- The visible end of an oil gauge: a float lifts it into view behind a sight glass.
- Datum: the top of a fixed stop in the gauge's tube, on which the marker rests when oil is low.
- It sits on a 3 mm aluminium rod with a knurled end, which then stands 10 mm above the stop.
- The float raises it by 30 mm. The windows reach from 39 to 63; they should be empty at the lowest level and full at the highest.
- Tube and glass have a 27 mm bore. In a fault gas rushes past to a relief valve and needs 314 mm² everywhere.
- Oil and gas come up through four 10.5 mm holes in the stop, on a 16.6 mm circle. They must stay open.
- The float can spare about 0.15 N (estimate, to be tested).
- Mineral oil up to 100 °C, daylight.
- 500 a year.

Height comes from the windows. The marker is 35 mm tall, so at rest it ends 4 mm below them. Raised by 30, its full-width part spans 38 to 65 and fills them.

Width comes from the gas. At 17 mm, π/4 × (27² − 17²) = 346 mm² stay open round it; 19 mm would leave only 289. The lowest 8 mm taper to a 6 mm tip, which stands between the stop's four holes. A flat end would cover about half of them.

It is turned from blue acetal, which stands hot oil and is coloured right through, so no paint can flake off. It must be a UV-stabilised grade: plain acetal chalks and turns brittle in daylight, and the sight glass lets much of the ultraviolet through. A 14 mm bore from the top leaves a 1.5 mm wall and a weight of 3.1 cm³ × 1.41 = 4.4 g, against 9.8 g solid. Even with the bore full of oil it weighs under 8 g, about half of what the float can spare.

The rod is pressed into a 2.9 mm hole, 10 deep.

The part in build123d (millimetres):

```python
"""Level marker."""

from build123d import *

FLOAT_ROD_D = 3
MARKER_D, MARKER_H, MARKER_BORE, MARKER_FLOOR = 17, 35, 14, 10
MARKER_TIP = 6
MARKER_CONE = 8


def outline(points, plane=Plane.XY):
    """A closed outline; a third number rounds that corner."""
    with BuildSketch(plane) as sketch:
        Polygon(*[p[:2] for p in points], align=None)
        for u, v, radius in (p for p in points if len(p) == 3):
            fillet(sketch.vertices().sort_by_distance((u, v, 0))[0], radius)
    return sketch.sketch


def turned(points):
    """A body of revolution about z from its half section (r, z)."""
    with BuildPart() as body:
        revolve(outline(points, Plane.XZ), Axis.Z)
    return body.part


r, bore, hole = MARKER_D / 2, MARKER_BORE / 2, FLOAT_ROD_D / 2 - 0.05

result = turned([(hole, 0), (MARKER_TIP / 2, 0), (r, MARKER_CONE), (r, MARKER_H), (bore, MARKER_H), (bore, MARKER_FLOOR), (hole, MARKER_FLOOR)])
```
